This frame carries a disposable comb of 96 sleeves and strokes it up and down at 150 mm/s to stir samples.

Datum: the comb's centre, on the frame's underside; y points back toward the lift, in mm.

- Comb: flange 85.48 (x) x 127.76 (y) x 2, corner radius 3.2. It enters from below and its top seats at z = 5. Locate it within 0.3 a side; catch it 2 off.
- A magnet head, 72 x 108, comes down through the frame onto the flange and pushes the comb out with 25 N. Its arm then dips over the frame's rear to z = 9.8, up to 88 wide.
- Two spring leaves catch the flange's long sides. They hang at x = ±43.6 over 84 of length; M3 threads on top at x = ±48.5, y = ±38.
- Side plates at x = ±52: M3 at y = -28, 0, 28 and 3 mm dowels at y = ±56, all at z = 7.
- Keep it light. 500 a year.

The seat, the dowel holes and the sides must agree closely, since they decide where 96 sleeves go. Milling from one piece of 6061 does that, and aluminium keeps the moving mass down.

The frame is 104 x 144 x 14 mm. Its seat is 86 x 128.3 mm, which leaves 0.26 and 0.27 mm a side. The lowest 3 mm flares at 30°, adding 1.7 mm, so a comb lying 2 mm off still finds its way in.

The flange seats under a ledge at each end, 4 mm thick, where the opening narrows to 120 mm. The head passes through that opening with 6 mm to spare at each end. A 90 mm wide notch, cut from front to back, lowers both end bars to 9 mm and so clears the arm by 0.8 mm.

Along each side, a bay widens the opening to 91 mm so that the leaves can bend outward. The side wall is 6.5 mm thick there, enough for the M3 threads. The dowels sit beyond the bay, in 9 mm.

CAD program (CadQuery, mm):

```python
"""Holder frame. The brief's datum, the comb's centre on the frame's underside, lies at (0, 180, 163) here."""

import math
import cadquery as cq

STATION_R = 180
NEST = (128.3, 86)  # takes a 127.76 x 85.48 plate, ANSI SLAS 1
DOWEL_D = 3
DOWEL_IN = 5
HOLDER_CARRIAGE = (52, 108)
HOLDER_Y, HOLDER_Z, HOLDER_OPENING, HOLDER_NOTCH = (110, 254), (163, 177), 120, (90, 172)
COMB_SEAT_Z, COMB_CORNER, LEAD_IN, LEAF_BAY = 168, 3.2, (3, 30), (91, 94)  # it seats from below; lead-in: height, angle
CHEEK_FRAME_SCREWS = [(y, 170) for y in (152, 180, 208)]
CHEEK_FRAME_DOWELS = [(y, 170) for y in (124, 236)]
LEAF_L = 84
LEAF_FINGER = 8
LEAF_SCREW_X = 48.5
PITCH = {2.5: 0.45, 3: 0.5, 4: 0.7, 5: 0.8, 6: 1}

CENTRE = (0, STATION_R)  # the comb's centre


def level(z):
    """The plane at z, with its origin on the comb's centre."""
    return cq.Workplane("XY", origin=(*CENTRE, z))


def rounded(width, height, radius):
    return cq.Sketch().rect(width, height).vertices().fillet(radius)


def comb_seat(grow=0):
    """Its four corners locate the comb both ways within 0.27; its lead-in catches one that lies 2 off."""
    return rounded(NEST[1] + 2 * grow, NEST[0] + 2 * grow, COMB_CORNER + grow)


def leaf_holes(d, depth):
    """One over each finger of both leaves."""
    return level(top).rarray(2 * LEAF_SCREW_X, LEAF_L - LEAF_FINGER, 2, 2).circle(d / 2).extrude(-depth)


def dowel_hole(d, depth, point=118):
    """Reamed from the right face, and ending in the drill's point."""
    tip = d / 2 / math.tan(math.radians(point / 2))
    return (
        cq.Workplane("XY")
        .polyline([(half, 0), (half, d / 2), (half - depth, d / 2), (half - depth - tip, 0)])
        .close()
        .revolve(360, (0, 0), (1, 0))
    )


(front, back), (low, top), half = HOLDER_Y, HOLDER_Z, HOLDER_CARRIAGE[0]

frame = (
    cq.Workplane("XY", origin=(0, (front + back) / 2, low))
    .rect(2 * half, back - front)
    .extrude(top - low)
    .cut(level(low).placeSketch(rounded(NEST[1], HOLDER_OPENING, COMB_CORNER)).extrude(top - low))
    .cut(level(low).placeSketch(rounded(*LEAF_BAY, COMB_CORNER)).extrude(top - low))
)

# the comb's seat and its lead-in
lead_in_grow = LEAD_IN[0] * math.tan(math.radians(LEAD_IN[1]))
frame = frame.cut(level(low).placeSketch(comb_seat()).extrude(COMB_SEAT_Z - low))
frame = frame.cut(level(low).placeSketch(comb_seat(lead_in_grow)).extrude(LEAD_IN[0], taper=LEAD_IN[1]))

# the head dips into this notch
notch = (
    cq.Workplane("XY", origin=(0, (front + back) / 2, HOLDER_NOTCH[1]))
    .box(HOLDER_NOTCH[0], back - front, 20, centered=(True, True, False))
    .edges("|Y")
    .fillet(3)
)
frame = frame.cut(notch)

# cheek screws, through both sides into the leaf bay
frame = frame.cut(cq.Workplane("YZ").pushPoints(CHEEK_FRAME_SCREWS).circle(3 / 2).extrude(half, both=True))

for y, z in CHEEK_FRAME_DOWELS:
    dowel = dowel_hole(DOWEL_D, DOWEL_IN + 1).translate((0, y, z))
    frame = frame.cut(dowel).cut(dowel.mirror("YZ"))

# blind M3 threads, with their core holes three pitches deeper
frame = frame.cut(leaf_holes(3, 7)).cut(leaf_holes(3 - PITCH[3], 7 + 3 * PITCH[3]))

result = frame
```
